- Ties the two rails of a generator's skid together at each end, and covers most of the opening below the housing.
- The rails are 6 mm steel channels, 235 mm high, with 1,118 mm between the inner faces of their webs. Datum: the rails' top and their ends.
- At the rear, the housing's sill lies 3 mm above the rails' top, so nothing may stand higher than the rails.
- At the front, the radiator stands 56 mm inside the rails' ends.
- Worst load: the 5,000 kg set is dragged by two chains, hooked into the rails 76 to 105 mm from their ends and running inward at 30 degrees. With a friction of 0.5, each squeezes the rails together with 5,000 × 9.81 × 0.5 / 2 × tan 30° = 7.1 kN.
- Outdoors, in rain and road dirt.
- 600 a year.

The part is a strut as much as a cover: dragging the set presses the rails together with about 7 kN. A flat 6 mm plate, 176 mm high and taken as hinged at the rails, would buckle at π² × 210,000 × 3,168 / 1,118² = 5.3 kN.

I therefore fold the plate into a channel with two 40 mm flanges. They make it about 50 times as stiff against buckling. They point inward, so the outside stays smooth, and stop 16 mm short of the radiator.

It is laser cut from 6 mm S235, the rails' thickness, and bent twice with an inside radius of 8 mm. At 1,118 mm long it fits between the webs, and is welded to them and painted with the skid. Its top is level with the rails, just under the housing's sill. The channel is 176 mm high.

The part in CadQuery (millimetres):

```python
"""Skid end."""

import cadquery as cq

SKID_T, SKID_R = 6, 8
SKID_WEB = 565  # outer face of the rails' webs
SKID_IN = SKID_WEB - SKID_T
SKID_END_H, SKID_END_LIP = 176, 40

BEND = SKID_R + SKID_T  # outside radius of the bends

end = (
    cq.Workplane("XZ", origin=(0, SKID_IN, 0))
    .moveTo(-SKID_END_LIP, -SKID_END_H)
    .lineTo(-BEND, -SKID_END_H)
    .tangentArcPoint((0, BEND - SKID_END_H), relative=False)
    .lineTo(0, -BEND)
    .tangentArcPoint((-BEND, 0), relative=False)
    .lineTo(-SKID_END_LIP, 0)
    .lineTo(-SKID_END_LIP, -SKID_T)
    .lineTo(-BEND, -SKID_T)
    .tangentArcPoint((-SKID_T, -BEND), relative=False)
    .lineTo(-SKID_T, BEND - SKID_END_H)
    .tangentArcPoint((-BEND, SKID_T - SKID_END_H), relative=False)
    .lineTo(-SKID_END_LIP, SKID_T - SKID_END_H)
    .close()
    .extrude(2 * SKID_IN)
)

result = end
```
